- Job: carries the left wing of a folding-wing drone on its hinge, and joins the hinge to the wing's main spar.
- Datum: hinge point, on the outer face of the hinge bush's flange. x outboard, y aft, z up.
- Hinge axis: inboard, forward and up, 40° from the span and 45° above level.
- Bush: 12 mm outside, 12 mm long, with a flange 18 x 1 mm on the upper side. Its flange has a bend underneath.
- Thrust washer: 16 mm across, bears 15 mm below the datum along the axis, with a 14 mm pin head under it.
- Spar: tube of 14 mm bore along x, centred at y = -4, z = -4.2; starts at x = 19.2, behind a rib with a 14.2 mm hole.
- Seat in the wing root: from x = -8.5 to 18; floor 30 mm wide at z = -17, top 41 mm wide at z = 6.5, rear wall upright at y = 16.2.
- Load at x = 18: 6.6 N m from thrust, 5.8 N m from lift.
- Five a year.

The bush needs an accurate, stiff seat set at an angle to the spar, so this is one milled piece of 7075-T6. A printed seat would creep under a pressed bush.

The body is 26 mm long and follows the wing root's seat, which gives it broad faces for bonding. Its upper face is cut square to the hinge axis, 1 mm below the datum, for the bush's flange. The bore is reamed to 12 H7, 12.000 to 12.018 mm, with a 1 mm chamfer that clears the bend under the flange. The steel-backed PTFE bush is made oversize for such a seat, which gives the press fit. A bore of 11.98 mm would be at least 0.02 mm too tight, and the bush could close on the pin. A 16.5 mm recess from below gives the thrust washer a flat face and hides the pin's head.

A round spigot, 13.9 mm across and 28 mm long, goes into the spar. It is bored 11 mm for 24 mm from its end to save weight. The two moments combine to 8.8 N m; on the hollow section's 160 mm³ that is 55 MPa.

The model, in FreeCAD:

```python
"""Wing fitting L. x counts from the wing's root, y and z from its leading edge; the brief's datum lies at HINGE_AT."""

import FreeCAD as App
import Part
from FreeCAD import Vector

ROOT_END = 100
MAIN_SPAR = (46, 3.3)
MAIN_D = (16, 14)
HINGE_AT, HINGE_AZIMUTH, HINGE_ELEVATION = Vector(82, 50, 7.5), 40, 45
BUSH_FLANGE = (18, 1)
BUSH_SEAT = 12  # reamed to H7; the bush is made oversize for it
BUSH_CHAMFER = 1  # the seat's mouth clears the bend under the bush's flange
THRUST_FACE = 15
FITTING, FITTING_X, FITTING_SPIGOT = [(36, -9), (66, -9.7), (66, 10.9), (50, 12.4), (27, 11.6)], 74, 28
FITTING_RECESS, FITTING_HOLLOW = 16.5, (11, 24)
LEAD_IN = 0.3
X = Vector(1, 0, 0)
TURN = App.Rotation(Vector(0, 0, 1), HINGE_AZIMUTH) * App.Rotation(Vector(0, 1, 0), HINGE_ELEVATION)
AXIS = TURN.multVec(X) * -1
INWARD = AXIS * -1


def boss(at, way, d, length):
    return Part.makeCylinder(d / 2, length, at, way)


def taper(at, way, d0, d1, length):
    return Part.makeCone(d0 / 2, d1 / 2, length, at, way)


def seat(shape, at, way, d, depth):
    """A through bore with a lead-in at each end."""
    shape = shape.cut(boss(at, way, d, depth))
    shape = shape.cut(taper(at, way, d + 2 * LEAD_IN, d, LEAD_IN))
    return shape.cut(taper(at + way * depth, way * -1, d + 2 * LEAD_IN, d, LEAD_IN))


def along_x(points, x0, x1):
    """Extrudes a section (y, z) from x0 to x1."""
    corners = [Vector(x0, y, z) for y, z in points]
    return Part.Face(Part.makePolygon(corners + corners[:1])).extrude(X * (x1 - x0))


flange_at = HINGE_AT + INWARD * BUSH_FLANGE[1]
thrust_at = HINGE_AT + INWARD * THRUST_FACE

part = along_x(FITTING, FITTING_X, ROOT_END)
part = part.cut(boss(flange_at, AXIS, 200, 100))  # faced off under the bush's flange
part = seat(part, flange_at, INWARD, BUSH_SEAT, THRUST_FACE - BUSH_FLANGE[1])
part = part.cut(taper(flange_at, INWARD, BUSH_SEAT + 2 * BUSH_CHAMFER, BUSH_SEAT, BUSH_CHAMFER))
part = part.cut(boss(thrust_at, INWARD, FITTING_RECESS, 30))
part = part.fuse(boss(Vector(ROOT_END, *MAIN_SPAR), X, MAIN_D[1] - 0.1, FITTING_SPIGOT)).removeSplitter()
part = part.cut(boss(Vector(ROOT_END + FITTING_SPIGOT, *MAIN_SPAR), X * -1, *FITTING_HOLLOW))

result = part.removeSplitter()
Part.show(result)
```
